This is the right-hand side cover (seen from the front) of an outdoor robot's body, 200 a year, with little money for tooling. It must shed rain and come off for service while the wheel stays on.

Datum: x from the centre line, y rearward from the wheel axle, z from the ground.

- Sill plate: top at z 186, edge at x 231. M5 screws come up through it at x 215, y −45, 145, 335 and 525.
- Tyre: 290 across, inner face at x 238.
- Roof strip: edge at x 84, with a skirt down to z 395.5. A 5 mm sponge seals under it.
- End panels: edge at x 84. The front one leans back 27° from y −192 at the sill; the rear mirrors it about y 240. Each has a skirt turned in at that edge, and a 6 mm sponge glued inside the cover's end presses on it.
- Corner sponges: x 80 to 84, under both ends of the roof strip. The cover's top beds 1.5 into them.
- Frames support the cover at z 390, out to x 180.

The tyre decides how this cover comes off. Its side stands at x 230, 8 from the tyre, so it can slide out 6.5 and then lift. Its top tucks under the roof strip to x 79; slid out, that edge is at 85.5 and clears the skirt at 84.

At 200 a year a mould doesn't pay, so the cover is one laser-cut blank of 2 mm 5052 with seven bends: side, sloping shoulder, top, two facets at each end, and a foot. The four corner edges that can't be bent are TIG welded and ground flush, then the cover is powder-coated.

The top lies at z 392 outside, so its inner face rests on the frames at 390. The sponge on the tuck is squeezed from 5 to 3.5 by the skirt. The ends stand 7 behind the line of the end panels.

The foot turns in 25 along the sill and holds four M5 clinch nuts, so all the screws are driven from below.

The part in CadQuery (millimetres):

```python
"""Right flank."""

import math
import cadquery as cq

CLINCH = {4: (5.4, 7.9, 2), 5: (6.4, 8.7, 2), 6: (8.7, 11, 4)}  # shank, body, height
SEAM = 0.3  # each edge of a welded corner stands back by this, which leaves a root gap of about 0.5
SKIN = 2
SILL_Z = 186
NOSE_Y, NOSE_LEAN = -192, 27
MIDDLE_Y = 240  # the tail repeats the nose about this line
SPINE_X = 84
PANEL_GAP = 0.5
FLANK_X, FLANK_Z, FLANK_SET_BACK = 230, 392, 7
SHOULDER_X, SHOULDER_Z = 186, 370
CORNER_X = 170
FLANK_FOOT = 25
FLANK_TUCK_X = 79
FLANK_TUCK_Y = -64
TUCK_BITE = 1.5
FLANK_SCREW_X, FLANK_SCREW_YS = 215, (-45, 145, 335, 525)
SLOPE = math.tan(math.radians(NOSE_LEAN))


def folded(facets, bends, t, r):
    """A sheet of thickness t behind flat facets, whose corners run anticlockwise as seen from outside.
    bends names the pairs that hang together; other facets that share an edge meet in a seam."""
    facets = {name: [cq.Vector(p) for p in corners] for name, corners in facets.items()}
    sides = {name: list(zip(c, c[1:] + c[:1])) for name, c in facets.items()}
    normals = {name: sum((a.cross(b) for a, b in s), cq.Vector()).normalized() for name, s in sides.items()}
    lands, solids = {}, []
    for name, normal in normals.items():
        lines = []
        for a, b in sides[name]:
            along, back = (b - a).normalized(), 0
            other = next((o for o in sides if o != name and any((p - b).Length + (q - a).Length < 0.01 for p, q in sides[o])), None)
            if other is not None:
                convex, half = normal.cross(normals[other]).dot(along) > 0, math.tan(normal.getAngle(normals[other]) / 2)
                back = (r + t * convex) * half if {name, other} in bends else t * half + SEAM
            elif a.z == b.z == SILL_Z and normal.z > 0.1:  # a leaning edge stands clear of the sill plate
                back = t * math.tan(math.asin(normal.z)) + SEAM
            lines.append((a + normal.cross(along) * back, along, other))
        corners = [p + u * ((q - p).cross(v).dot(normal) / u.cross(v).dot(normal)) for (p, u, _), (q, v, _) in zip(lines[-1:] + lines[:-1], lines)]
        outline = cq.Wire.makePolygon(corners, close=True)
        solids.append(cq.Solid.extrudeLinear(outline, [], normal * -t))
        lands.update({(name, line[2]): (a, b) for line, a, b in zip(lines, corners, corners[1:] + corners[:1])})
    for name, other in map(sorted, bends):
        (a, b), (c, d), normal = lands[name, other], lands[other, name], normals[name]
        along = (b - a).normalized()
        start, end = a + along * max(0, (d - a).dot(along)), a + along * min((b - a).Length, (c - a).dot(along))
        hinge = normal.cross(normals[other]).normalized()
        centre = a + normal * (-r - t if hinge.dot(along) > 0 else r)
        section = cq.Wire.makePolygon([start, end, end - normal * t, start - normal * t], close=True)
        solids.append(cq.Solid.revolve(section, [], math.degrees(normal.getAngle(normals[other])), centre, centre + hinge))
    return cq.Workplane("XY").newObject(solids).combine()


def rise_y(z, set_back=0):
    """Where the slope of the nose lies at a height."""
    return NOSE_Y + set_back + (z - SILL_Z) * SLOPE


def aft(point):
    return point[0], 2 * MIDDLE_Y - point[1], point[2]


def flank():
    """The right flank: seven facets and a foot from one blank; its seams are TIG welded and ground flush."""
    inner = SPINE_X + PANEL_GAP
    toe = (CORNER_X, rise_y(SILL_Z, FLANK_SET_BACK), SILL_Z)
    brow = (SHOULDER_X, rise_y(FLANK_Z, FLANK_SET_BACK), FLANK_Z)
    heel = (FLANK_X, toe[1] + FLANK_X - CORNER_X, SILL_Z)
    slant = (cq.Vector(heel) - cq.Vector(toe)).cross(cq.Vector(brow) - cq.Vector(toe))
    knee = (FLANK_X, heel[1] - slant.z * (SHOULDER_Z - SILL_Z) / slant.y, SHOULDER_Z)
    lip, root = SPINE_X - TUCK_BITE, brow[1] + 2 * SKIN  # the tuck slides in under the roof strip, and its narrow ends bed in the corner sponges
    tuck = [(x, y, FLANK_Z) for x, y in ((FLANK_TUCK_X, FLANK_TUCK_Y), (lip, FLANK_TUCK_Y), (lip, root), (inner, root), (inner, brow[1]))]
    corner, front = [toe, heel, knee, brow], [(inner, toe[1], SILL_Z), toe, brow, tuck[-1]]
    rear = lambda points: [aft(p) for p in points[::-1]]
    along = lambda points: points + rear(points)
    facets = {"side": along([knee, heel]), "foot": along([heel, (FLANK_X - FLANK_FOOT, heel[1] + 12, SILL_Z)]), "shoulder": along([brow, knee]),
              "top": along(tuck + [brow]), "front corner": corner, "front": front, "rear corner": rear(corner), "rear": rear(front)}
    bends = [{"side", other} for other in ("foot", "shoulder", "front corner", "rear corner")] + [{"shoulder", "top"}, {"front corner", "front"}, {"rear corner", "rear"}]
    shell = folded(facets, bends, SKIN, SKIN)
    holes = (
        cq.Workplane("XY", origin=(0, 0, SILL_Z))
        .pushPoints([(FLANK_SCREW_X, y) for y in FLANK_SCREW_YS])
        .circle(CLINCH[5][0] / 2)
        .extrude(SKIN)
    )
    return shell.cut(holes)


result = flank()
```
